A chain drives the robot's brush, and it needs a guard. A flat back plate and a flat 2 mm aluminium cover of the same outline are given. Design the wall between them, which comes off with the cover; 200 a year.

From the brush's axis, x rearward and z up: the outline runs along z -37, up at x 183, forward along z 60 to x 86, then down a straight slope that runs into a nose of 38 mm radius about (-1, 1). The three corners have 4 mm radii. Four pillars, 7 mm across flats and 45 mm long, set the cover's distance; they stand at (0, 32), (0, -30), (145, 53) and (145, -24). The chain drive reaches 37 mm from the plate, and where the chain rounds the brush's axis its links reach 24 mm from that axis.

Water gets in and must get out. The unit tilts from 4 degrees nose-down at work to 7 degrees nose-up.

The wall follows the outline and is as deep as the pillars are long, 45 mm. It then closes on the back plate just as the cover meets the pillars, and leaves 8 mm in front of the chain drive.

It is one strip of 2 mm 5052, laser-cut, bent at the three corners, rolled at the nose and welded to the cover. The thickness is limited from inside. The lower front pillar reaches down to about z -34, and the wall's inner face is at -35, so a 3 mm wall would leave it hardly any room.

A strip has two ends, and I use them as a drain: they stop 3 mm apart in the underside, at x 160. With the nose up, water runs there by itself, save up to 2 mm behind the gap, which runs out when the nose goes down. At 4 degrees nose-down this gap alone would leave up to 11 mm of water in the nose until the unit is raised. The chain passes only 11 mm above the wall there, so it would run in the water's surface and lose its grease. The nose therefore has its own drain, a 6 mm hole in its underside, at x -8 and halfway across the strip, where it clears the pillar. At that tilt the hole's edge lies less than 0.1 mm above the nose's lowest point, so the water stays well below the chain. The chain runs 13 mm in from the wall's outside, where a fingertip doesn't reach it through a 6 mm hole.

CAD program (FreeCAD, mm):

```python
"""Case rim, drawn lying down: x and y are the brief's x and z, and z runs from the cover to the back plate."""

import FreeCAD as App
import Part
from FreeCAD import Vector
from math import acos, atan2, cos, degrees, hypot, radians, sin, tan

SHEET = 2
BEAM_X = 101
BEAM_W = 30
BEAM_TOP = 60
BEAM_FRONT = BEAM_X - BEAM_W / 2
CASE_BACK, CASE_BOTTOM, CASE_NOSE, CASE_NOSE_R, CASE_DEPTH = 183, -37, (-1, 1), 38, 45


def polar(radius, angle, centre=(0, 0)):
    return Vector(centre[0] + radius * cos(radians(angle)), centre[1] + radius * sin(radians(angle)), 0)


def tangent_angle(point, centre, radius):
    """Where a line from a point behind a circle touches its top, in degrees."""
    dx, dy = point[0] - centre[0], point[1] - centre[1]
    return degrees(atan2(dy, dx) + acos(radius / hypot(dx, dy)))


CASE_KINK = (BEAM_FRONT, BEAM_TOP)


def case_outline(inset=0):
    """Side view of the chain case: flat on top at the rear, tapering to a round nose."""
    r = 2 * SHEET
    touch = tangent_angle(CASE_KINK, CASE_NOSE, CASE_NOSE_R)
    kink_x = CASE_KINK[0] + r * tan(radians(touch - 90) / 2)
    # rounded corners, counterclockwise: centre, radius, start and end angle
    corners = [
        ((CASE_BACK - r, CASE_BOTTOM + r), r, -90, 0),
        ((CASE_BACK - r, BEAM_TOP - r), r, 0, 90),
        ((kink_x, BEAM_TOP - r), r, 90, touch),
        (CASE_NOSE, CASE_NOSE_R, touch, 270),
    ]
    arcs = [
        [polar(radius - inset, angle, centre) for angle in (start, (start + end) / 2, end)]
        for centre, radius, start, end in corners
    ]
    edges = []
    for arc, following in zip(arcs, arcs[1:] + arcs[:1]):
        edges.append(Part.Arc(*arc).toShape())
        edges.append(Part.makeLine(arc[-1], following[0]))
    return Part.Face(Part.Wire(edges))


CASE_DRAIN = (160, 3)  # the rim's ends leave a drain in its underside: place, width
NOSE_DRAIN = (259, 6)  # a hole that empties the lowered nose, at x -8: degrees round the nose, diameter

depth = Vector(0, 0, CASE_DEPTH)
rim = case_outline().extrude(depth).cut(case_outline(SHEET).extrude(depth))
rim = rim.cut(Part.makeBox(
    CASE_DRAIN[1], 4 * SHEET, CASE_DEPTH,
    Vector(CASE_DRAIN[0] - CASE_DRAIN[1] / 2, CASE_BOTTOM - 2 * SHEET, 0),
))
rim = rim.cut(Part.makeCylinder(
    NOSE_DRAIN[1] / 2, CASE_NOSE_R + SHEET,
    Vector(*CASE_NOSE, CASE_DEPTH / 2), polar(1, NOSE_DRAIN[0]),
))

result = rim
Part.show(result)
```
